Closes the blind end of the worm barrel in a slewing drive and holds the worm's bearing in place.

- Datum: the barrel's machined end face, at least 96 square about the bore.
- Bore 75, with a 1.5 chamfer at its mouth. The taper bearing's outer ring ends 9 inside the face. A shim ring, 60 x 75 and nominally 0.5 thick, lies on it to set end play.
- The barrel has four M10 threads, 18 deep, on a 70 x 70 square.
- The bearing's inner ring and the worm's end turn inside, up to 2 from the face. The cap may touch only the outer ring's shim, outside a 62 circle.
- Load: up to 70 kN outward along the worm when a storm pushes on the tracker.
- Grease inside, rain outside.
- Yearly need: 300.

The storm's 70 kN leaves the bearing through this cap, so it is steel: S355, cut from 25 mm plate and turned on one side to leave a plate 96 square and 14 thick. A spigot reaches 8.5 into the bore and meets the shim. It is hollow, 64 inside, so that it bears on the outer ring alone.

The spigot is weakest at its seal groove, where about 825 mm² remain: 70,000 / 825 = 85 MPa. The plate carries the force some 15 mm outward to the screws. Spread over the spigot's 220 mm circumference, that bends it to roughly 145 MPa.

The spigot is 74.94 across and centres itself in the bore. Its groove, 2.7 wide and 1.6 deep, squeezes a 2 mm O-ring by nearly a fifth. The chamfered front edge helps it in. Four 11 mm holes take M10 screws. The outside is painted, with the spigot masked.

The part in OpenSCAD (millimetres):

```openscad
// End cap.

$fn = 192;

CAP_GROOVE = [2.7, 1.6];  // width, depth
WORM_SHOULDER = 75;
WORM_BEARING = [40, 75, 26, 26, 20.5];  // ISO 355 33108, for the wind's 70 kN along the worm: bore, outside, width, cone, cup
WORM_SHIM = [60, 75, 0.5];  // DIN 988; its thickness is picked to take up the worm's end play
BARREL_W = 96;
BARREL_END = 110;
BARREL_CORNER = 10;
CAP_T = 14;
CAP_SCREWS = 70;
CAP_RECESS = 64;
CAP_SPIGOT = BARREL_END - WORM_SHOULDER - WORM_BEARING[2] - WORM_SHIM[2];
CLEAR_M10 = 11;
eps = 0.01;

module corners(w, h, z = 0) {
    for (i = [-1, 1], j = [-1, 1])
        translate([i * w / 2, j * h / 2, z]) children();
}

// A hole downward from the origin, open at both ends.
module drill(d, depth) {
    translate([0, 0, -depth - eps]) cylinder(d = d, h = depth + 2 * eps);
}

module rounded_square(w, r) {
    offset(r = r) square(w - 2 * r, center = true);
}

// (r, z) of a square groove in an outside, upward.
function turned_groove(r, z, wide, deep) = [
    [r, z - wide / 2], [r - deep, z - wide / 2],
    [r - deep, z + wide / 2], [r, z + wide / 2]
];

// A plate whose spigot bears on the cup and carries an O-ring.
module worm_cap() {
    r = WORM_BEARING[1] / 2 - 0.03;
    difference() {
        union() {
            linear_extrude(CAP_T) rounded_square(BARREL_W, BARREL_CORNER);
            rotate_extrude()
                polygon(concat(
                    [[CAP_RECESS / 2, -CAP_SPIGOT], [r - 0.5, -CAP_SPIGOT], [r, 1 - CAP_SPIGOT]],
                    turned_groove(r, -CAP_SPIGOT / 2, CAP_GROOVE[0], CAP_GROOVE[1]),
                    [[r, eps], [CAP_RECESS / 2, eps]]
                ));
        }
        corners(CAP_SCREWS, CAP_SCREWS, CAP_T) drill(CLEAR_M10, CAP_T);
    }
}

worm_cap();
```
